- Window of a loading hatch that guards people from a small robot arm. Datum: the centre of the hatch frame.
- Aluminium frame with an opening of 1,030 × 350 mm. The pane lies on its inner face.
- On that face, lock plates begin at y ±188 mm, and handle screw heads reach in to x −532.
- Load: a hand leaning on the middle with 100 N; it must also survive a knock from inside without breaking up.
- The hatch is swung by hand many times a day, so it should be light.
- Room temperature, varying by 20 °C; the view must stay clear.
- 12 a year.

A guard that is knocked from inside must not shatter, and a hatch opened all day should be light. Polycarbonate does both: this pane weighs about 2.8 kg, where glass of equal thickness would be nearly 6 kg.

At 6 mm thick, 100 N in the middle bows it about 4 mm, which feels firm and keeps the edges seated.

The pane is 1,050 × 372 mm. It overlaps the frame by 10 mm at the ends and 11 mm along the top and bottom, and stays 2 mm clear of the lock plates. It is routed from flat sheet, with 6 mm corner radii.

There are no screw holes. Over 20 °C the plastic grows about 1 mm more than the aluminium, and holes would start cracks. The plain border is there for soft adhesive tape, which holds the pane and lets it move.

The model, in FreeCAD:

```python
"""Hatch pane."""

import FreeCAD as App
import Part
from FreeCAD import Vector

HALF = 625  # centre to an outer face
POST = 75
OPENING = 2 * (HALF - POST)
WINDOW_Z = (940, 1615)
TRANSOM_Z = (1360, 1420)
REVEAL = 3
PANE_T = 6


def slab(w, h, z0, z1, r):
    box = Part.makeBox(w, h, z1 - z0, Vector(-w / 2, -h / 2, z0))
    corners = [e for e in box.Edges if e.BoundBox.ZLength > (z1 - z0) / 2]
    return box.makeFillet(r, corners)


HATCH = (OPENING - 2 * REVEAL, TRANSOM_Z[0] - WINDOW_Z[0] - 2 * REVEAL)

sheet = slab(HATCH[0] - 44, HATCH[1] - 42, 0, PANE_T, 6)

result = sheet
Part.show(result)
```
